Behind a moving vertical slide hang a motor, its brake and a belt. They need an enclosure that also carries an air valve. Datum: middle of the slide's back, underside of the top plate.

1. The slide is 102 mm wide, with 2.5 mm chamfers along its back edges; its back closes the front of the enclosure.
2. The top plate holds this part with M3 screws at ±46.5 mm, 5.5 and 44.5 mm behind the back. A flat lid below uses the same pattern.
3. Contents reach 85 mm down and 46.2 mm back, and 35 mm to either side. Only the motor's plate, 13 to 21 mm down, is so deep. Below it the motor, 42.3 mm wide and in the middle, reaches 45.2 mm back, and the plugs at its side 29 mm.
4. The valve (130 g) sits on the rear face, with M3 screws from outside at 25.5 mm left, 30 and 58 mm down.
5. Leads enter the rear through a grommet for a 16 mm hole, 32 mm right, 47 mm down.
6. Workshop air, glue drips. 200 a year.

The enclosure is a U with threads at both ends, in the same four places. An extrusion gives that directly: screw ports run the full height in the corners, and the M3 threads are cut into them after sawing. Folded sheet would need eight separate nuts or tabs. The need is only 17 m of 6063 a year, so one run lasts for years.

The section is 102 mm wide, flush with the slide, and 50 mm deep with 2.5 mm walls. That leaves 47.5 mm inside for contents of 46.2 mm. At 87 mm high it clears the brake by 2 mm. The side walls end over the slide's chamfers, so they meet its back only along their inner edges: a cover against drips, not a seal. Three shallow flutes run down each side.

A 2.5 mm wall is too thin for a good M3 thread, so the valve's screws go into two pressed nuts, in 4.2 mm holes. Their 6.3 mm heads lie inside, below the motor's plate, and pass the motor's side by 25.5 − 3.15 − 21.15 = 1.2 mm. The grommet hole is drilled beside them.

The model, in build123d:

```python
"""Motor hood. Its lower end lies on z = 0, the top plate's underside on z = 87 and the slide's back on y = 0; x points right, seen from the front."""

from itertools import product as every
from build123d import *

UP = (0, 0, 1)
DOWN = (0, 0, -1)
RIGHT = (1, 0, 0)
BACK = (0, 1, 0)
PITCH = {3: 0.5, 4: 0.7, 5: 0.8, 6: 1, 8: 1.25}  # ISO metric coarse
CLINCH_HOLE = {3: 4.2, 4: 5.4}
WAY_HOLE = 16
MODULE_W = 102
HALF = MODULE_W / 2
CAP_R = 4
HOOD_D = 50
HOOD_H = 87
HOOD_T = 2.5
HOOD_RIBS = (12, 25, 38)
HOOD_PORT_X, HOOD_PORT_Y, HOOD_WAY = 46.5, (5.5, 44.5), (32, 40)
VALVE_AT = (-16.5, 43)
VALVE_SCREW = (-9, 14)


def both(half, middle=0):
    return middle - half, middle + half


def seats(way, x=0, y=0, z=0):
    """A place at every combination of x, y and z, on a face that looks along way."""
    return [Location(Plane(point, z_dir=way)) for point in every(*(v if isinstance(v, (list, tuple)) else [v] for v in (x, y, z)))]


def on(frames, places, lift=0):
    """The places on each of the frames, lifted along their own axes."""
    return [frame * place * Pos(0, 0, lift) for frame in (frames if isinstance(frames, list) else [frames]) for place in places]


def rod(d, low, high, places=(Location(),), mode=Mode.ADD):
    with Locations(*[place * Pos(0, 0, (low + high) / 2) for place in places]):
        Cylinder(d / 2, high - low, mode=mode)


def drilled(places, d, depth):
    rod(d, -depth, 0, places, Mode.SUBTRACT)


def tapped(places, thread, depth, blind=True):
    drilled(places, thread, depth)
    if blind:
        drilled(places, round(thread - PITCH[thread], 1), depth + 2.5 * PITCH[thread])


VALVE_SEAT = Location(Plane((VALVE_AT[0], HOOD_D, VALVE_AT[1]), x_dir=RIGHT, z_dir=BACK))
VALVE_HOLES = seats(UP, VALVE_SCREW[0], both(VALVE_SCREW[1]))


def hood_section():
    with BuildSketch() as section:
        Rectangle(MODULE_W, HOOD_D, align=(Align.CENTER, Align.MIN))
        fillet(section.vertices().group_by(Axis.Y)[-1], CAP_R)
        Rectangle(MODULE_W - 2 * HOOD_T, HOOD_D - HOOD_T, align=(Align.CENTER, Align.MIN), mode=Mode.SUBTRACT)
        with Locations(*every(both(HALF), HOOD_RIBS)):  # flutes between the ribs
            Rectangle(2, 5, mode=Mode.SUBTRACT)
        for side in (-1, 1):
            with Locations(*[(side * HOOD_PORT_X, y) for y in HOOD_PORT_Y]):  # screw ports
                RectangleRounded(6, 7, 1)
                Circle(1.25, mode=Mode.SUBTRACT)
                with Locations((-side * 2, 0)):
                    Rectangle(4, 1.7, mode=Mode.SUBTRACT)
    return section.sketch


with BuildPart() as hood:
    extrude(hood_section(), amount=HOOD_H)
    tapped(seats(UP, both(HOOD_PORT_X), HOOD_PORT_Y, HOOD_H) + seats(DOWN, both(HOOD_PORT_X), HOOD_PORT_Y), 3, 9, blind=False)
    drilled(seats(BACK, HOOD_WAY[0], HOOD_D, HOOD_WAY[1]), WAY_HOLE, HOOD_T)
    drilled(on(VALVE_SEAT, VALVE_HOLES), CLINCH_HOLE[3], HOOD_T)

result = hood.part
```
